**Background.** A stripper pushes coils along a ring of blades into a stator. Behind it, on the same rod, sits this part. It passes the push on, guides the blades' holder, and takes the blades along until they reach their stop.

**Requirements** (distances run back from the stripper's rear face)
- Fill the rod from 0 to 80, where a second spacer begins, 48.1 outside at the joint. Push: 6 kN.
- The stripper runs on 140 after the blades stop, so the balls cross that joint both ways.
- The rod is 15.95 in diameter here.
- The holder has a bore of 48.2, 70 long, and slides on this part. At home its front touches the stripper.
- Four sprung balls in the holder, 5 in diameter, press inward with 19 to 26 N each. Their centres are at 15, and they reach in to radius 23.3.
- The balls have to carry the blades, about 4 kg, up a 30 degree slope, and let go once the blades are stopped. They catch again on the way home, every stroke.
- 60 a year.

One turned piece of C45 does all three jobs: a thick sleeve, 80 long and 48.1 outside, with a reamed 16 mm bore for the rod. In the holder it has 0.1 mm of play. That diameter comes from the guiding; the push gives only 6,000 / 1,500 = 4 MPa at the groove.

The balls catch in a round groove 65 mm from the rear end, which is 15 from the stripper. They drop in just as the stripper meets the holder on its way home.

The groove has a radius of 3 for balls of 2.5, and is 0.75 deep, as far as the balls reach. Its edge meets them at about 41 degrees, so four balls hold with roughly 4 x 19 x tan 41 = 66 N up to 4 x 26 x tan 41 = 90 N. The blades' weight needs 4 x 9.81 x 0.5 = 20 N along the slope. When the blades stop, the ram easily pushes the balls out.

CAD program (FreeCAD, mm):

```python
"""Long spacer. z runs forward from its rear end; the stripper's rear face is at 80."""

import FreeCAD as App
import Part
from FreeCAD import Vector

HOLDER_L = 70
HOLDER_BORE = 48.2
DETENT_Z = 55
SPACERS = (40, 80)
DETENT_R = 25.8
DETENT_BALL = 5
DETENT_GROOVE = 6
DETENT_GROOVE_Z = SPACERS[1] - HOLDER_L + DETENT_Z


def turned(profile):
    """Revolves (radius, z) corners about the z axis."""
    points = [Vector(x, 0, z) for x, z in profile]
    face = Part.Face(Part.makePolygon(points + points[:1]))
    return face.revolve(Vector(0, 0, 0), Vector(0, 0, 1), 360)


def barrel(d, start, end, edge=0.5, hole=0):
    """A round on the z axis with chamfered ends."""
    r = d / 2
    return turned([(hole / 2, start), (r - edge, start), (r, start + edge), (r, end - edge), (r - edge, end), (hole / 2, end)])


spacer = barrel(HOLDER_BORE - 0.1, 0, SPACERS[1], 0.2, 16)
groove = Part.makeTorus(DETENT_R + (DETENT_GROOVE - DETENT_BALL) / 2, DETENT_GROOVE / 2, Vector(0, 0, DETENT_GROOVE_Z))
spacer = spacer.cut(groove)  # the holder's detents catch here

result = spacer
Part.show(result)
```
